Background: a toy for young children runs on six AAA cells, 69 g in all, which lie side by side in its belly. The safety standard wants a tool to open the compartment and a screw that can't get lost.

Datum: x from the middle, y to the rear, z up, in mm.
- The door lies in a ring whose faces are at z = 12.4 and 14. The ring's opening spans x ±26.9 and y 4.6 to 74.4. It has notches 8.6 wide to x = -30.8 at y 27 and 52, and a round one of radius 3.7 about (30.5, 39.5).
- Above the ring, the notches have free room to x = -32.5 and z = 16.9.
- The largest cells that the standard allows, 10.5 in diameter, reach down to z = 14.05.
- An M2.5 thread waits above the round notch; the screw carries a 4.6 mm retainer.
- The battery box's walls, just inside the edge of the ring's opening, and the boss round the thread end at z = 14. The door seats on them; the boss has a recess for the retainer.
- Parents open it with one screwdriver, and it stays shut when the toy is dropped.

300,000 a year.

One screw can hold the door only if the far side hooks in, so the door has two tabs on one side and a tongue for the screw on the other. It is tipped in and swung shut.

Each tab carries a hook 1.4 thick that reaches 1.6 past its edge. That is 1.3 over the ring, with 0.15 of play above it, so the door neither rattles much nor binds. The hooks end at x = -32.1 and z = 15.55, inside the free room.

The plate is 1.6 thick, flush with the ring on both faces, and stops 0.05 short of the largest cells. Its outline leaves 0.3 all round.

The screw's hole is 2.7: loose for M2.5, too small for the 4.6 retainer, so the screw stays on the door. ABS is tough enough for the hooks and cheap to mould. The drop is still to be tested, since two 8 mm hooks and one screw stop all six cells.

The model, in build123d:

```python
"""Battery door."""

import math
from collections import namedtuple
from build123d import *

def polar(start, length, angle):
    return (start[0] + length * math.cos(math.radians(angle)), start[1] + length * math.sin(math.radians(angle)))


def bearing(a, b):
    return math.degrees(math.atan2(b[1] - a[1], b[0] - a[0]))


SHOULDER = (-10, 56)
PLUSH = 1.0  # backing and pile, drawn pressed flat
BELLY_Z = 15
WALL = 1.6
FOURTH_PINION = (-20.2, -14.8)
CLUTCH_SEAT = 1.6
RAMP_H = 1.3
RAMP_X = (-4, 11.5)
SLEEVE_T = 1.5
CAM_BASE = 4.5
LEVER_DEPTH = 7
LEG_SPRING_Z = 25
Spring = namedtuple("Spring", "outer wire coils free fitted")
SPRINGS = {
    "leg": Spring(7, 0.6, 10, 28, SHOULDER[1] - CAM_BASE - LEVER_DEPTH - LEG_SPRING_Z),
    "clutch": Spring(8.1, 0.9, 6, 25.5, CLUTCH_SEAT - FOURTH_PINION[1]),
    "coupling": Spring(10.6, 0.6, 4, 14, RAMP_X[1] - RAMP_X[0] - 2 * (RAMP_H + SLEEVE_T)),
    "cell": Spring(5.5, 0.5, 3, 7, 4),
}
CELL_L = 44.3
CELL_PITCH = 11
CELL_Y = 12
CONTACT_T = 0.38
CONTACT_PIP = 0.5
BAY_X = (CELL_L + SPRINGS["cell"].fitted + CONTACT_PIP) / 2 + CONTACT_T
BAY_Y = (CELL_Y - CELL_PITCH / 2, CELL_Y + 5.5 * CELL_PITCH)
BEZEL_Z = (BELLY_Z - PLUSH - WALL, BELLY_Z - PLUSH)
TAB_PLAY = 0.15
DOOR_SCREW = (30.5, 39.5)
DOOR_TABS = (27, 52)
DOOR_HINGE_X = -30.5


def face_up(wire):
    face = Face(wire)
    return face if face.normal_at().Z > 0 else -face


def polygon(corners, radius=0.0):
    face = face_up(Wire.make_polygon(corners))
    return face.fillet_2d(radius, face.vertices()) if radius else face


def rect(u0, u1, v0, v1, radius=0.0):
    return polygon(((u0, v0), (u1, v0), (u1, v1), (u0, v1)), radius)


def drop(a, ra, b, rb):
    """Two circles and their tangents."""
    way, lean = bearing(a, b), 90 - math.degrees(math.asin((ra - rb) / math.dist(a, b)))
    p = [polar(a, ra, way + lean), polar(a, ra, way - lean), polar(b, rb, way - lean), polar(b, rb, way + lean)]
    ends = [Edge.make_three_point_arc(p[0], polar(a, ra, way + 180), p[1]), Edge.make_three_point_arc(p[2], polar(b, rb, way), p[3])]
    return face_up(Wire([ends[0], Edge.make_line(p[1], p[2]), ends[1], Edge.make_line(p[3], p[0])]))


def prism(face, z0=-100, z1=100):
    """A face of the XY plane drawn straight from z0 to z1."""
    return Solid.extrude(Pos(0, 0, z0) * face.face(), (0, 0, z1 - z0))


def rod(at, d, z0, z1, draft=0.0):
    """A round post or hole from z0 to z1; with draft, d holds at z0."""
    place, length = Plane((*at, z0), x_dir=(0.6, 0.8, 0), z_dir=(0, 0, z1 - z0)), abs(z1 - z0)
    return Solid.make_cone(d / 2, d / 2 - length * math.tan(math.radians(draft)), length, place) if draft else Solid.make_cylinder(d / 2, length, place)


def door_outline(grow):
    with BuildSketch() as outline:
        add(rect(-BAY_X - 1.8 - grow, BAY_X + 1.8 + grow, BAY_Y[0] - 1.6 - grow, BAY_Y[1] + 1.6 + grow, 2))
        add([rect(DOOR_HINGE_X - grow, 0, y - 4 - grow, y + 4 + grow) for y in DOOR_TABS])
        add(drop((20, DOOR_SCREW[1]), 3.4 + grow, DOOR_SCREW, 3.4 + grow))
    return outline.sketch


z0, z1 = BEZEL_Z
with BuildPart() as door:
    add(prism(door_outline(0), z0, z1))
    for y in DOOR_TABS:
        add([prism(rect(DOOR_HINGE_X - hook, DOOR_HINGE_X + 1.6, y - 4, y + 4), z, z1 + TAB_PLAY + 1.4) for hook, z in ((0, z1), (1.6, z1 + TAB_PLAY))])
    add(rod(DOOR_SCREW, 2.7, z0, z1), mode=Mode.SUBTRACT)

result = door.part
```
